- Two of these, one on each side of a robot's gripper, swing a jaw from a turning shaft.
- Datum: the shaft's axis. The shaft ends in a 9 mm square, its corners turned down to 12 mm diameter, with flats along and across the link, and the link must sit on it without play. The square is 3.8 mm long. Its shoulder stands 0.5 mm out from the gripper's flank, and an M5 screw with a washer, in the shaft's end, holds the link against it.
- The jaw hangs on a 6 mm pin, 110 mm away, and turns on it.
- Across its thickness the link has 5 mm between the gripper's flank and the pin's head, and must rub on neither.
- A second link runs alongside. From 38 mm outward, this one must stay within 12 mm of its centre line on that side.
- Torque at the shaft: 11 N m rated, 22.5 peak, per link.
- Outdoors, knocks against objects.
- 80 a year.

The tight spot is the square hole. Over the 3.8 mm of thickness that the shaft's square fills, and shaft flats 7.9 mm long, 22.5 N m presses its flanks with up to 3 × 22,500 / (7.9² × 3.8) = 285 MPa. That is close to the yield of common aluminium, so the link is 42CrMo4.

At 4 mm thick it keeps 0.5 mm free on each side. It is laser-cut, 24 mm wide at the shaft and tapering to 16 mm at the pin, which follows the bending moment and clears its neighbour. Beside the square, bending reaches about 62 MPa at peak, so three 18 × 8 mm slots can take out weight along the middle.

The square is broached to 8.98 mm and pressed on, because any play there would be magnified at the jaw. The 6 mm pin hole is reamed.

The part in build123d (millimetres):

```python
"""Drive link."""

import math
from build123d import *

def polar(r, angle, centre=(0, 0)):
    return centre[0] + r * math.cos(math.radians(angle)), centre[1] + r * math.sin(math.radians(angle))


LINK_L = 110
LINK_T = 4
SHAFT_SQUARE, SQUARE_PRESS = 9, 0.02  # the links are broached, and pressed on


def outline(corners, plane=Plane.XY):
    """A polygon; a third number rounds that corner."""
    with BuildSketch(plane) as sketch:
        Polygon(*[corner[:2] for corner in corners], align=None)
        for x, y, *radius in corners:
            if radius:
                fillet(sketch.vertices().sort_by_distance((x, y, 0))[0], radius[0])
    return sketch.sketch


def wrapped(circles, plane=Plane.XY):
    """The outline that runs anticlockwise round circles (x, y, r); r is negative in a hollow and 0 at a sharp corner."""
    ways = [math.degrees(math.atan2(b[1] - a[1], b[0] - a[0]) - math.asin((b[2] - a[2]) / math.dist(a[:2], b[:2]))) - 90 for a, b in zip(circles, circles[1:] + circles[:1])]
    with BuildSketch(plane) as sketch:
        with BuildLine():
            for k, (x, y, r) in enumerate(circles):
                come, go, after = ways[k - 1], ways[k], circles[(k + 1) % len(circles)]
                sweep = (go - come) % 360 if r > 0 else -((come - go) % 360)
                if r:
                    ThreePointArc(polar(r, come, (x, y)), polar(r, come + sweep / 2, (x, y)), polar(r, go, (x, y)))
                Line(polar(r, go, (x, y)), polar(after[2], go, after[:2]))
        make_face()
    return sketch.sketch


def chamfered(profile):
    """A turned profile (r, z), with a chamfer at each corner that has a third number."""
    points = []
    for k, (r, z, *size) in enumerate(profile):
        for other in (profile[k - 1], profile[(k + 1) % len(profile)]) if size else ():
            part = size[0] / math.dist((r, z), other[:2])
            points.append((r + (other[0] - r) * part, z + (other[1] - z) * part))
        if not size:
            points.append((r, z))
    return points


def turn(profile, mode=Mode.ADD):
    revolve(outline(chamfered(profile), Plane.XZ), Axis.Z, mode=mode)


def level(z):
    return Plane.XY.offset(z)


def bore(plane, points, steps):
    """Round holes from a face; steps are (d, depth) down their sides."""
    with BuildPart() as tool:
        turn([(0, 0), *[(d / 2, -depth) for d, depth in steps], (0, -steps[-1][1])])
    with Locations(*[plane.location * Pos(x, y) for x, y in points]):
        add(tool.part, mode=Mode.SUBTRACT)


def drill(plane, points, d, depth, lead_in=0):
    bore(plane, points, [(d + 2 * lead_in, 0), *([(d, lead_in)] if lead_in else []), (d, depth)])


with BuildPart() as link:
    extrude(wrapped([(0, 0, 12), (LINK_L, 0, 8)]), LINK_T)
    with BuildSketch():
        Rectangle(SHAFT_SQUARE - SQUARE_PRESS, SHAFT_SQUARE - SQUARE_PRESS)
        with Locations((38, 0), (64, 0), (88, 0)):
            SlotOverall(18, 8)
    extrude(amount=LINK_T, mode=Mode.SUBTRACT)
    drill(level(LINK_T), [(LINK_L, 0)], 6, LINK_T)

result = link.part
```
